- Loose shelf in a sideboard cupboard, moved by hand to other heights. Two per cabinet, so 6,000 a year.
- Carries 10 kg of crockery, including 28 cm plates, and may sag 2 mm at most.
- Datum: mid-width and mid-depth of the shelf. The cupboard's walls are at x = ±187.25.
- Four steel pins, 5 mm thick, stand 8.5 mm out of the walls at y = ±144.5. Each has a collar at the wall, 7 mm across and 1.5 mm thick.
- The closed door is at y = -183.5 and the cabinet's back at y = 181.5. The open door leaves a way out 353 mm wide.
- It must not slide toward the door when someone drags out a plate.
- The front edge gets a 1 mm band.

The pins can do both jobs, holding the shelf up and keeping it in place. I rout four notches in the underside, 6 mm wide and 4 mm deep, that drop over the 5 mm pins. To move the shelf you lift it 4 mm, tilt it to pass the open door and draw it out; its own weight seats it again.

The board is 12 mm MDF in walnut foil. Under 100 N it sags 5 x 100 x 370³ / (384 x 3,000 x 46,080) = 0.5 mm, and 8 mm of wood remains over each pin.

It is 370.5 mm wide, 2 mm clear of each wall. The collars are wider than the notches, so they keep it centred within 0.5 mm, and every pin stays at least 6 mm under the shelf. The depth is 320 mm with the band, which takes a 28 cm plate and stays clear of the door.

CAD program (CadQuery, mm):

```python
"""Shelf."""

import cadquery as cq

WIDTH = 1295
DEPTH = 394
PROUD = 1
SIDE_T = 18
BAND_T = 1  # edge band on the front edges, within the overall depth
BOARD_T, BAY = 16, 476  # dividers; room between them
THIN_T, BACK_INSET = 3, 10  # back
OPEN_W = WIDTH - 2 * (PROUD + SIDE_T)
BACK_Y = DEPTH / 2 - BACK_INSET - THIN_T  # the back's inner face
BOTH = (-1, 1)
FRONT_T = 16
FRONT_Y = FRONT_T - DEPTH / 2  # the fronts' back faces
BUMPER_H = 2
DIVIDER_Y = FRONT_Y + BUMPER_H  # the dividers' front edges
SHELF_T = 12
SHELF_GAP = 2
SHELF_D = 320
PIN_INSET = 37
PIN_NOTCH_W, PIN_NOTCH_L, PIN_NOTCH_DEEP = 6, 10, 4
SHELF_W = (OPEN_W - BAY) / 2 - BOARD_T - 2 * SHELF_GAP
SHELF_Y = (DIVIDER_Y + BACK_Y) / 2
PIN_YS = (DIVIDER_Y + PIN_INSET, BACK_Y - PIN_INSET)
PIN_NOTCHES = [(s * SHELF_W / 2, y - SHELF_Y) for s in BOTH for y in PIN_YS]


def board(x0, x1, y0, y1, thickness):
    """The shelf lies upside down: its notched underside is on z = 0, its top at z = -thickness."""
    return (
        cq.Workplane("XY")
        .center((x0 + x1) / 2, (y0 + y1) / 2)
        .rect(x1 - x0, y1 - y0)
        .extrude(-thickness)
    )


notches = (
    cq.Workplane("XY")
    .pushPoints(PIN_NOTCHES)
    .slot2D(2 * PIN_NOTCH_L, PIN_NOTCH_W)
    .extrude(-PIN_NOTCH_DEEP)
)

result = board(
    -SHELF_W / 2, SHELF_W / 2, BAND_T - SHELF_D / 2, SHELF_D / 2, SHELF_T
).cut(notches)
```
